Cover the top of a lift motor's mount at the front end of a drone's boom. From the motor's axis, with y aft and z up from the boom's axis, the 30 mm boom comes in from behind and ends at y = -27. The mount is 50 mm square with 6 mm corners, and its top, at z = 18, must stay bare for the motor. The motor's bell, 68.8 mm across, turns above z = 25. Three leads, 13 mm wide together, come down at y = -31. A lower cover meets this one at z = 0; its two 2.9 mm thread-forming screws rise at x = ±31 and reach z = 7. Air passes at up to 30 m/s, with light rain. Yearly need: 400.

The cover carries only air load, but it combines a thin rounded wall, a sleeve and screw posts. Printed PA12 makes that in one piece at 400 a year without a mould. It is painted for outdoor use.

The body is an oval, 112 x 80 mm, with a 1.2 mm wall and 13 mm rounded top edges. Its roof is at z = 16.8, so the mount stands 1.2 mm proud and the motor never rests on plastic. The boom still passes under the roof with 0.6 mm to spare.

A square window leaves 0.4 mm round the mount. It opens forward into a 16 mm wide notch for the leads.

At the rear a half sleeve, 0.1 mm clear of the boom, gives the area to bond the cover on. It is 7 mm long at its sides and 12.6 mm at its crown, about 420 mm² in all. Air at 30 m/s has a pressure of 550 Pa, or 4.2 N over the whole roof. Acting 55 mm ahead of the bond, that makes 0.23 N m, or 1 MPa on a strip of only 30 x 7 mm, which epoxy holds. Posts of 9.2 mm at x = ±31 have 2.3 mm pilot holes, 9 mm deep, so the screws don't bottom.

The model, in FreeCAD:

```python
"""Front upper fairing. The upper or lower half of a motor pod. The boom passes through a rear pod, and ends inside a front one."""

import FreeCAD as App
import Part
from FreeCAD import Vector

HANDS = (1, -1)  # left, right
BOOM_D = 30
MOUNT = 50
MOUNT_CORNER = 6
FAIRING, FAIRING_Z, FAIRING_EDGE, FAIRING_WALL, FAIRING_SCREW = (80, 112), (-19, 16.8), 13, 1.2, 31
LIFT_MOTOR = (68.8, 37, 35, 6, (15, 5), 24, 28, 31, 1.7)
LEAD_GUIDE = 16


def puck(wall):
    r = FAIRING[0] / 2 - wall
    y = (FAIRING[1] - FAIRING[0]) / 2
    z = FAIRING_Z[0] + wall
    a, b, c, d = Vector(r, -y, z), Vector(r, y, z), Vector(-r, y, z), Vector(-r, -y, z)
    outline = Part.Wire([
        Part.LineSegment(a, b).toShape(),
        Part.Arc(b, Vector(0, y + r, z), c).toShape(),
        Part.LineSegment(c, d).toShape(),
        Part.Arc(d, Vector(0, -y - r, z), a).toShape(),
    ])
    body = Part.Face(outline).extrude(Vector(0, 0, FAIRING_Z[1] - FAIRING_Z[0] - 2 * wall))
    return body.makeFillet(FAIRING_EDGE - wall, [e for e in body.Edges if e.BoundBox.ZLength < 1])


def rounded_block(width, depth, height, corner, y=0):
    block = Part.makeBox(width, depth, height, Vector(-width / 2, y - depth / 2, 0))
    return block.makeFillet(corner, [e for e in block.Edges if e.BoundBox.ZLength > 1])


screws = [(h * FAIRING_SCREW, 0) for h in HANDS]
mouth = App.Placement(
    Vector(0, FAIRING[1] / 2 + 3, 0),
    App.Rotation(Vector(0, 0, -1), Vector(1, 0, 0), Vector(0, -1, 0)),
).toMatrix()

room = puck(FAIRING_WALL).cut([Part.makeCylinder(4.6, 50, Vector(x, y, -25)) for x, y in screws])

fairing = puck(0).fuse(Part.makeCylinder(BOOM_D / 2 + 1.3, 22).transformed(mouth))
fairing = fairing.cut(room)
fairing = fairing.cut(Part.makeCylinder(BOOM_D / 2 + 0.1, 24).transformed(mouth))
fairing = fairing.common(Part.makeBox(200, 200, 50, Vector(-100, -100, 0)))

opening = rounded_block(MOUNT + 0.8, MOUNT + 0.8, 20, MOUNT_CORNER)
leads = rounded_block(LEAD_GUIDE, 20, 20, 4, -LIFT_MOTOR[7])  # the motor's leads
fairing = fairing.cut(opening).cut(leads)
fairing = fairing.cut([Part.makeCylinder(1.15, 9, Vector(x, y, 0)) for x, y in screws])

result = fairing.removeSplitter()
Part.show(result)
```
